- Stops a steel cart from sliding on a robot's flat aluminium lifting plate.
- Four pads cover one plate, a quarter each: 4,000 a year.
- Datum: the plate's centre. The plate is 850 x 600 mm, with ends of 700 mm radius and corners of 80 mm radius.
- Flush screw heads reach out to 175 mm from the centre and must stay accessible. A window lies inside them.
- Load: up to 600 kg on the four pads together, braked at 1.6 m/s² down a 5% ramp.
- Free height above the plate: 4 mm.
- Indoor use, with some oil and dirt from cart wheels.

Braking down the ramp asks for a grip of 1.6 / 9.81 + 0.05 = 0.21, which rubber on dry steel gives. NBR also stands oil, but a film of it can take the grip below 0.2, and then the cart can slide under braking: oily pads and cart frames must be wiped clean before a cart is carried. The pad is flat, so a steel-rule die cuts it from 2 mm sheet, and it is glued on. Two millimetres leaves half of the free height.

Its outline follows the plate's edge 8 mm inside, so a cart's frame doesn't catch it. The inner edge is an arc of 182 mm radius, 7 mm clear of the screw heads. Along the plate's centre lines each pad stops 4 mm short, which leaves 8 mm between neighbours. The corners there are rounded by 5 mm, so they lift less easily.

The four pads cover about 0.35 m², so 600 kg fully spread presses with only 0.017 MPa. Both faces are alike: turned over, the same pad fits the mirrored quarters, and one die is enough.

The model, in build123d:

```python
"""Grip pad."""

import functools
import math
from build123d import *

LENGTH, WIDTH, END_R, CORNER_R = 950, 650, 670, 110
BLEND_R = 5
PLATE_SIZE = (850, 600)
PLATE_END_R = 700
PLATE_CORNER_R = 80
PAD_T, PAD_MARGIN, PAD_INNER_R = 2, 8, 182
UP = (0, 0, 1)
FRONT = (1, 0, 0)


def level(z, way=1):
    """A level plane at height z that looks up or down, with x as the piece has it."""
    return Plane(origin=(0, 0, z), x_dir=FRONT, z_dir=(0, 0, way))


def corner_centre(length=LENGTH, width=WIDTH, end_r=END_R, corner_r=CORNER_R):
    y = width / 2 - corner_r
    return length / 2 - end_r + math.sqrt((end_r - corner_r) ** 2 - y * y), y


def plan(inset, z=0, length=LENGTH, width=WIDTH, end_r=END_R, corner_r=CORNER_R):
    """An outline from above, here the plate's, drawn in by inset: straight sides, round corners, bowed ends."""
    (cx, cy), r = corner_centre(length, width, end_r, corner_r), corner_r - inset
    sine = cy / (end_r - corner_r)
    tx, ty = cx + r * math.sqrt(1 - sine * sine), cy + r * sine
    with BuildSketch(level(z)) as outline:
        with BuildLine():
            for s in (1, -1):
                Line((-s * cx, -s * (cy + r)), (s * cx, -s * (cy + r)))
                RadiusArc((s * cx, -s * (cy + r)), (s * tx, -s * ty), -r)
                RadiusArc((s * tx, -s * ty), (s * tx, s * ty), inset - end_r)
                RadiusArc((s * tx, s * ty), (s * cx, s * (cy + r)), -r)
        make_face()
    return outline.sketch


def plate_plan(inset):
    return plan(inset, 0, *PLATE_SIZE, PLATE_END_R, PLATE_CORNER_R)


@functools.cache
def make_grip_pad():
    with BuildPart() as pad:
        with BuildSketch() as quarter:
            add(plate_plan(PAD_MARGIN))
            Circle(PAD_INNER_R, mode=Mode.SUBTRACT)
            with Locations((PAD_MARGIN / 2, PAD_MARGIN / 2)):
                Rectangle(*PLATE_SIZE, align=Align.MIN, mode=Mode.INTERSECT)
            fillet([v for v in quarter.vertices() if min(v.X, v.Y) < PAD_MARGIN], BLEND_R)
        extrude(amount=PAD_T, dir=UP)
    return pad.part


result = make_grip_pad()
```
